Somewhere on the head of a pipe cutter a camera has to ride and watch the burr. The camera is 9 mm across and 10 mm long. An air jet fixes its window: 27.5 mm above the head's axis and 16 mm ahead of the head's rear end. There is a flat 21 mm above that axis, 16 mm long from the rear end, with two M2 threads 7.2 mm to either side and 8 mm forward, and a lead hole at 3.5 mm. Ahead of the flat the head rises in a square step to its full diameter of 49 mm. Right behind the head, from its rear end on, lies a ferrule of 49 mm diameter. Everything must stay within a 60 mm circle, centred 5 mm above the head's axis. The part scrapes along pipe walls, pressed on with some 50 N, and is pulled out backward. 150 a year.

Between flat and circle there are 14 mm of height, of which the camera takes 9. I turn a round body of 20 mm from 303, which stands scraping and water, and cut its underside flat, 13.5 mm below the top. The camera sits in a 9.1 mm pocket from the front, 3 mm above the body's own axis, with nearly 2.5 mm of steel above it against the wall.

Pulled backward, a square end could catch on the joints of the pipe. So the rear runs out in a cone, 14 mm long, which lies over the ferrule with 0.2 mm to spare. Lengthwise there is 0.2 mm to spare too: below the cone the body has to drop between the ferrule and the head's step, which are 16 mm apart. If it were 16 mm long there, a few hundredths too much would keep it off the flat, so the upright face under the cone stands 0.2 mm ahead of the ferrule and leaves 15.8 mm. The pod is pushed forward against the step before its screws are tightened, which keeps the window at its 16 mm.

Two M2 screws go down beside the camera. Their pockets are open to the side, because the body is too narrow to close round the heads, and 5.2 mm of metal remain under them. The lead comes up through a 2.5 mm hole in the flat, into a smaller bore behind the camera.

The part in FreeCAD (millimetres):

```python
"""Camera pod. The origin is on the pod's own axis, 24.5 above the head's axis, level with the head's rear end; x points up and z forward."""

import FreeCAD as App
import Part
from FreeCAD import Vector

HEAD_AT = 1140
POD_RISE, POD_D, POD_L, POD_CONE, POD_SEAT = 24.5, 20, 16, 14, 21
CAMERA_D, CAMERA_L, CAMERA_RISE = 9, 10, 27.5
LEAD_AT = 1143.5
LEAD_W = 2.5
DOWN = Vector(0, 0, -1)
UP = Vector(1, 0, 0)


def bore(at, along, d, depth, flat=False):
    """A drilled hole as a list of solids to cut, with a pointed end unless flat."""
    tools = [Part.makeCylinder(d / 2, depth, at, along)]
    if not flat:
        tools.append(Part.makeCone(d / 2, 0, 0.3 * d, at + along * depth, along))
    return tools


def screw_pocket(y, z, d, floor, depth):
    """A round-ended pocket, open to the side."""
    way = 1 if y > 0 else -1
    r = d / 2
    low, high = Vector(floor, y, z - r), Vector(floor, y, z + r)
    side = Vector(0, way * d, 0)
    end = Part.Arc(low, Vector(floor, y - way * r, z), high).toShape()
    sides = Part.makePolygon([high, high + side, low + side, low])
    return Part.Face(Part.Wire([end] + sides.Edges)).extrude(Vector(depth, 0, 0))


POD_SCREWS, POD_GRIP = [(way * 7.2, 8) for way in (1, -1)], 5.2
POD_CLEAR = 0.2  # from the ferrule, above it and ahead of it
POD_CHAMFER = 0.8

seat = POD_SEAT - POD_RISE
camera_at = Vector(CAMERA_RISE - POD_RISE, 0, POD_L)

# the profile is drawn on the side that the seat cuts away
profile = [
    (0, -POD_CONE),
    (1.5, -POD_CONE),
    (POD_D / 2, 0),
    (POD_D / 2, POD_L - POD_CHAMFER),
    (POD_D / 2 - POD_CHAMFER, POD_L),
    (0, POD_L),
    (0, -POD_CONE),
]
half_section = Part.Face(Part.makePolygon([Vector(-r, 0, z) for r, z in profile]))
pod = half_section.revolve(Vector(0, 0, 0), Vector(0, 0, 1), 360)

pod = pod.cut(Part.makeBox(POD_D, POD_D + 2, POD_CONE + POD_L + 2, Vector(seat - POD_D, -POD_D / 2 - 1, -POD_CONE - 1)))

# the cone lies over the ferrule, and the upright face under it stands clear of the ferrule's end
pod = pod.cut(Part.makeBox(POD_D, POD_D + 2, POD_CONE + 1, Vector(POD_CLEAR - POD_D, -POD_D / 2 - 1, POD_CLEAR - POD_CONE - 1)))

holes = bore(camera_at, DOWN, CAMERA_D + 0.1, CAMERA_L, flat=True)
holes += bore(camera_at, DOWN, 7, POD_L - 1.5, flat=True)
for y, z in POD_SCREWS:  # the screw pockets are open to the side
    holes.append(screw_pocket(y, z, 4, seat + POD_GRIP, POD_D / 2 - seat - POD_GRIP))
holes += bore(Vector(seat, 0, LEAD_AT - HEAD_AT), UP, LEAD_W, 4)
for y, z in POD_SCREWS:
    holes += bore(Vector(seat, y, z), UP, 2.2, POD_GRIP + 0.5)

for hole in holes:
    pod = pod.cut(hole)

result = pod.removeSplitter()
Part.show(result)
```
